This part joins a survey drone's hollow right arm to its pod. Coordinates are in mm from the floor under the aircraft's centre: x outboard, y aft, z up. "Right" is as seen from ahead.

- Inside the pod it lies between two plates whose facing sides are at z = 195 and 219. They reach out to x = 59 at the front and slant back to x = 40 at the rear. Four M3 bolts clamp it at (23, 85), (54, 85), (23, 113) and (36, 113), each in an aluminium sleeve 5 mm across and 24 long.
- It passes an opening 38.6 wide and 24.6 high, centred on y = 99, z = 207. A notch 16 high in its front edge, as far as y = 74, lets the leads slide in with the arm. The pod's wall is there about 70 from the centreline.
- The arm is a 0.5 mm aluminium skin in two halves, upper and lower. The lower one nests in the upper one and is 0.65 narrower on each side. Each has two 4.3 mm holes for pegs, at (94.5, 106.0) and (90.1, 121.4). Its oval mouth runs from (91, 79) to (76, 139) and from z = 191 to 223.
- Six 1.8 mm wires and a 1.4 mm coaxial lead enter from the front, inside the pod, and run on into the arm.
- Two motors at x = 300, y = ±202 each pull up with 12 N.
- 60 a year.

The part has to change from a flat box between plates to a swept oval, and stay hollow for seven leads. At 60 a year I sinter it in PA12, lying flat, so that the bending pulls along the layers and not across them. The powder is blown out afterwards through both open ends.

The spigot is 38 x 24 mm, which leaves 0.3 mm all round in the pod's opening. Between the plates, which carry the bending there, its walls are only 1 mm, and 2 mm in front. From x = 48 outward they are 2.4 mm. Just outside the plates the motors make 24 N x 0.24 m = 5.8 N m, about 3 MPa in plain bending. Their pull is centred on y = 0, so it also twists the spigot with 24 N x 0.099 m = 2.4 N m, about 0.6 MPa in shear. At the rear the plates stop at x = 40, short of where the thin walls end. If the thin box, with the windows in its top, bottom and front, took the whole 24 N x 0.26 m = 6.2 N m there, it would see about 10 MPa, against some 45 MPa that sintered PA12 bears. The twist comes on top and is not in that sum: cut open on three sides, the box bears it far worse than outside the plates. Peaks round the bolts and the windows will be higher and need a test.

Each sleeve is bonded in a 7.5 mm boss, so the bolts clamp aluminium and not nylon. Sintered nylon can come out 0.2 mm or so higher than the 24 mm sleeves, so the spigot's faces are rubbed down to them once they are bonded. A window in the front wall, between two bolts, lets the leads in.

Outside, the boom flares against the pod. A sleeve then reaches about 20 mm into the arm, with two 4 mm pegs above and two below that place both skins and lock the bond.

The part in build123d (millimetres):

```python
"""Right arm root."""

import functools
from bisect import bisect
from itertools import accumulate
from math import cos, dist, radians, sin
from build123d import *

CUT = Mode.SUBTRACT
KEEP = Mode.INTERSECT
PLATE = 2  # all laminate plates
BOND = 0.15
EDGE = 0.4
POD = [(-181, 2, 191, 192, 193), (-181, 24, 181, 192, 212), (-155, 58, 176, 192, 241), (-100, 82, 176, 192, 261), (-30, 96, 161, 193, 268),
       (40, 92, 152, 200, 263), (105, 71, 161, 205, 251), (145, 41, 178, 207, 235), (157, 18, 196, 207, 219), (157, 2, 206, 207, 209)]
POD_FULL = 2.1
SEAM = 0.3
ARM = [(44, 40, 20, 134, 186, 207, 228, 2.6), (82, 71, 69, 136, 190, 207, 224, 2.6), (126, 113, 110, 145, 196, 207, 218, 2.3),
       (186, 139, 168, 165, 197, 207, 217, 2.3), (239, 156, 224, 188, 196, 207, 218, 2.3), (268, 165, 273, 220, 194, 207, 220, 3),
       (285, 162, 301, 238, 193, 207, 221, 3.6), (298, 155, 332, 217, 193, 207, 221, 3.6), (311, 135, 346, 167, 195, 207, 219, 2.6),
       (332, 89, 363, 100, 197, 207, 217, 2.2), (349, 14, 369, 17, 197, 207, 217, 2.2), (343, -65, 364, -65, 197, 207, 217, 2.2),
       (322, -120, 355, -120, 195, 207, 219, 2.3), (293, -165, 343, -165, 193, 207, 221, 2.5), (268, -198, 333, -198, 190, 207, 222, 2.6),
       (275, -222, 324, -222, 192, 207, 221, 2.6), (286, -230, 311, -230, 200, 207, 215, 2.4), (296, -230, 301, -230, 205, 207, 209, 2.2)]
SHEET, TIP_WALL, LAP_GAP = 0.5, 0.9, 0.2  # the arm's half shells; the wall of its front end, a separate part; the glue line of the sleeves in the shells
NEST = SHEET + BOND  # the lower half shell nests in the upper one, and is narrower by this on each side
ROOT_JOINT, TIP_JOINT = 2, 41  # the sections at which the root and the front end are bonded into the shells
PEG_D, PEGS = 4, [(ROOT_JOINT, -8), (ROOT_JOINT, 8), (TIP_JOINT - 1, 0)]  # on the sleeves, flush in both shells: after which section, how far off the keel
ROOT_X, ROOT_Y, ROOT_H, ROOT_WALL = 18, (80, 118), 24, 2.4  # the spigot inside the pod
ROOT_R, ROOT_FACE = 4, 3  # its corners, and the wall by which the boom lies against the pod
THIN_FRONT, THIN_WALL, THIN_X = 2, 1, 48  # its walls between the spar plates, which carry the bending there: in front, elsewhere, and as far as this x
ROOT_BOLTS = [(23, 85), (54, 85), (23, 113), (36, 113)]  # x and y of the four M3 bolts
WIRE_WINDOW, WINDOW_H = (30, 49), 14.5  # in the spigot's front wall, between the bolts
SLEEVE_D, ROOT_WINDOW = 5, (36, 20, 15)  # the sleeves; the window through the spigot between the spar plates: x and sizes
FLOOR_Z = 193
FLOOR_TOP = FLOOR_Z + PLATE
SPAR_PLATE_Z = FLOOR_TOP + ROOT_H
ROOT_Z = FLOOR_TOP + ROOT_H / 2


def at_z(z):
    return Plane.XY.offset(z)


def at_x(x):
    return Plane.YZ.offset(x)


def at_y(y):
    """Sketches in x and z; extrudes toward the nose."""
    return Plane.XZ.offset(-y)


def circles(plane, d, places=((0, 0),)):
    with BuildSketch(plane) as sketch:
        with Locations(*places):
            Circle(d / 2)
    return sketch.sketch


def pads(plane, wide, long, radius=0, places=((0, 0),)):
    with BuildSketch(plane) as sketch:
        with Locations(*places):
            RectangleRounded(wide, long, radius) if radius else Rectangle(wide, long)
    return sketch.sketch


def bore(mouth, d, depth, above=0.01):
    """A round seat with its lead-in, sunk under a plane and cleared for some way above it."""
    r = d / 2
    with BuildPart() as room:
        section = [(0, above), (r + EDGE + above, above), (r, -EDGE), (r, -depth), (0, -depth)]
        revolve(outline(Plane(mouth.origin, mouth.x_dir, -mouth.y_dir), section), Axis(mouth.origin, mouth.z_dir))
    return room.part


def outline(plane, points, radius=0):
    with BuildSketch(plane) as sketch:
        with BuildLine():
            Polyline(*points, close=True)
        make_face()
        if radius:
            fillet(sketch.vertices(), radius)
    return sketch.sketch


def faired(rows, steps):
    """Rows along the smooth curve that the given rows control, so many steps to a span."""
    spans = len(rows) - 3
    knots = [0, 0, 0, *range(spans + 1), spans, spans, spans]
    out = []
    for i in range(spans * steps + 1):
        t = i / steps
        k = min(int(t), spans - 1)
        near = list(rows[k:k + 4])
        for level in (1, 2, 3):
            for j in range(3, level - 1, -1):
                share = (t - knots[k + j]) / (knots[k + j + 4 - level] - knots[k + j])
                near[j] = tuple(u + share * (v - u) for u, v in zip(near[j - 1], near[j]))
        out.append(near[3])
    return out


def ring(row, count=28):
    """Points at even steps round the upright section of a row, from its keel."""
    ax, ay, bx, by, low, mid, high, full = row
    fine = []
    for k in range(361):
        across, up = sin(radians(k)), -cos(radians(k))
        grow = (abs(across) ** full + abs(up) ** full) ** (-1 / full)
        share = (1 + across * grow) / 2
        fine.append((ax + (bx - ax) * share, ay + (by - ay) * share, mid + up * grow * (high - mid if up > 0 else mid - low)))
    run = [0, *accumulate(map(dist, fine, fine[1:]))]
    spots = [(bisect(run, s := run[-1] * k / count) - 1, s) for k in range(count)]
    return [Vector(fine[i]) + (Vector(fine[i + 1]) - Vector(fine[i])) * ((s - run[i]) / (run[i + 1] - run[i])) for i, s in spots]


def lofted(rings):
    """A smooth solid through closed rings of points, each drawn as two tangent halves."""
    wires = []
    for r in rings:
        half = len(r) // 2
        low, high = ((r[k + 1] - r[k - 1]) * 2 / 3 - (r[k + 2] - r[k - 2]) / 12 for k in (0, half))
        rising = Edge.make_spline(r[:half + 1], [low, high], parameters=list(range(half + 1)), scale=False)
        falling = Edge.make_spline(r[half:] + r[:1], [high / 2, low / 2], parameters=list(range(0, len(r) + 1, 2)), scale=False)
        wires.append(Wire([rising, falling]))
    return Solid.make_loft(wires)


def skin(rows, depth=0.0, first=0, last=None):
    """The solid through rows first to last, its surface moved in by depth."""
    grid = [ring(r) for r in rows]
    last = len(rows) - 1 if last is None else last
    rings = []
    for i in range(first, last + 1):
        before, here, after = grid[max(i - 1, 0)], grid[i], grid[min(i + 1, len(grid) - 1)]
        inward = [(here[(j + 1) % len(here)] - here[j - 1]).cross(before[j] - after[j]).normalized() for j in range(len(here))]
        if i in (first, last):  # the ends stay flat
            ahead = Vector(rows[i][1] - rows[i][3], rows[i][2] - rows[i][0], 0).normalized()
            lean = sum(n.dot(ahead) for n in inward) / len(inward)
            inward = [n + ahead * (lean * (abs(lean) > 0.7) - n.dot(ahead)) for n in inward]
        rings.append([p + n * depth for p, n in zip(here, inward)])
    return lofted(rings)


POD_ROWS = faired([(w, y, -w, y, *z, POD_FULL) for y, w, *z in POD], 4)
ARM_ROWS = faired(ARM, 4)


@functools.cache
def pod(depth=0.0):
    return skin(POD_ROWS, depth)


ROOT_MID, ROOT_W = sum(ROOT_Y) / 2, ROOT_Y[1] - ROOT_Y[0]


def arm_section(row):
    """The upright plane of one of the arm's sections; it looks along the arm, away from the pod."""
    ax, ay, bx, by, *_ = ARM_ROWS[row]
    return Plane((ax, ay, ROOT_Z), (bx - ax, by - ay, 0), (by - ay, ax - bx, 0))


@functools.cache
def arm_skin(depth=0.0):
    """From inside the pod to just past the front joint."""
    return skin(ARM_ROWS, depth, 0, TIP_JOINT + 1)


def in_arm(row, lane, inset=None):
    """A place in the right arm: lane beside its middle, or beside a line at inset from its inner edge."""
    ax, ay, bx, by, *_ = ARM_ROWS[row]
    wide = dist((ax, ay), (bx, by))
    share = ((inset or wide / 2) + lane) / wide
    return (ax + (bx - ax) * share, ay + (by - ay) * share, ROOT_Z)


PEGS_AT = [tuple((Vector(in_arm(row, lane)) + Vector(in_arm(row + 1, lane))) / 2)[:2] for row, lane in PEGS]


def narrowed(by):
    """The arm's rows with both edges moved in, square to their run."""
    rows = []
    for before, row, after in zip([ARM_ROWS[0], *ARM_ROWS], ARM_ROWS, [*ARM_ROWS[1:], ARM_ROWS[-1]]):
        across = (Vector(row[2:4]) - Vector(row[:2])).normalized()
        slants = [max(across.cross((Vector(after[k:k + 2]) - Vector(before[k:k + 2])).normalized()).length, 0.5) for k in (0, 2)]
        a, b = Vector(row[:2]) + across * (by / slants[0]), Vector(row[2:4]) - across * (by / slants[1])
        rows.append((a.X, a.Y, b.X, b.Y, *row[4:]))
    return rows


NESTED_ROWS = narrowed(NEST)


def pegs(places):
    """Studs on a sleeve's top and bottom: they place both shells and lock the sleeve between them."""
    with BuildPart() as studs:
        for x, y in places:
            top = max(point.Z for point, _ in arm_skin().find_intersection_points(Axis((x, y, ROOT_Z), (0, 0, 1)))) - ROOT_Z - BOND
            for way in (-1, 1):
                extrude(circles(at_z(ROOT_Z + way * top), PEG_D, [(x, y)]), -way * (SHEET + LAP_GAP + TIP_WALL / 3))
    return studs.part


@functools.cache
def right_root():
    """The spigot that is bolted into the pod, the boom's flare, and the sleeve that is bonded and pegged between the shells."""
    with BuildPart() as spigot:
        extrude(pads(at_x(ROOT_X), ROOT_W, ROOT_H, ROOT_R, [(ROOT_MID, ROOT_Z)]), 100)
        chamfer(spigot.faces().sort_by(Axis.X)[0].edges(), EDGE)
        add(pod(-ROOT_FACE / 2), mode=KEEP)
    with BuildPart() as passage:
        for front, wall, reach in ((ROOT_WALL, ROOT_WALL, 100), (THIN_FRONT, THIN_WALL, THIN_X)):
            extrude(pads(at_x(0), ROOT_W - front - wall, ROOT_H - 2 * wall, ROOT_R - wall, [(ROOT_MID + (front - wall) / 2, ROOT_Z)]), reach)
        add(pod(-ROOT_FACE - 1), mode=KEEP)
    with BuildPart() as root:
        add(arm_skin().split(arm_section(ROOT_JOINT), Keep.BOTTOM))
        add(skin(NESTED_ROWS, SHEET + LAP_GAP, 0, ROOT_JOINT + 2).split(arm_section(ROOT_JOINT).offset(-2)).split(arm_section(ROOT_JOINT + 1), Keep.BOTTOM))
        add(pod(-SEAM), mode=CUT)
        add(skin(NESTED_ROWS, ROOT_WALL, 0, ROOT_JOINT + 2) - pod(-ROOT_FACE), mode=CUT)
        add(spigot.part)
        add(passage.part, mode=CUT)
        extrude(circles(at_z(FLOOR_TOP), SLEEVE_D + 2.5, ROOT_BOLTS), ROOT_H)
        add(pegs(PEGS_AT[:2]))
        add([bore(Plane((x, y, SPAR_PLATE_Z)), SLEEVE_D + 2 * BOND, ROOT_H) for x, y in ROOT_BOLTS], mode=CUT)
        extrude(pads(at_z(FLOOR_TOP), *ROOT_WINDOW[1:], 5, [(ROOT_WINDOW[0], ROOT_MID)]), ROOT_H, mode=CUT)
        extrude(pads(at_y(ROOT_Y[0]), WIRE_WINDOW[1] - WIRE_WINDOW[0], WINDOW_H, 3, [(sum(WIRE_WINDOW) / 2, ROOT_Z)]), 3, both=True, mode=CUT)
    return root.part


result = right_root()
```
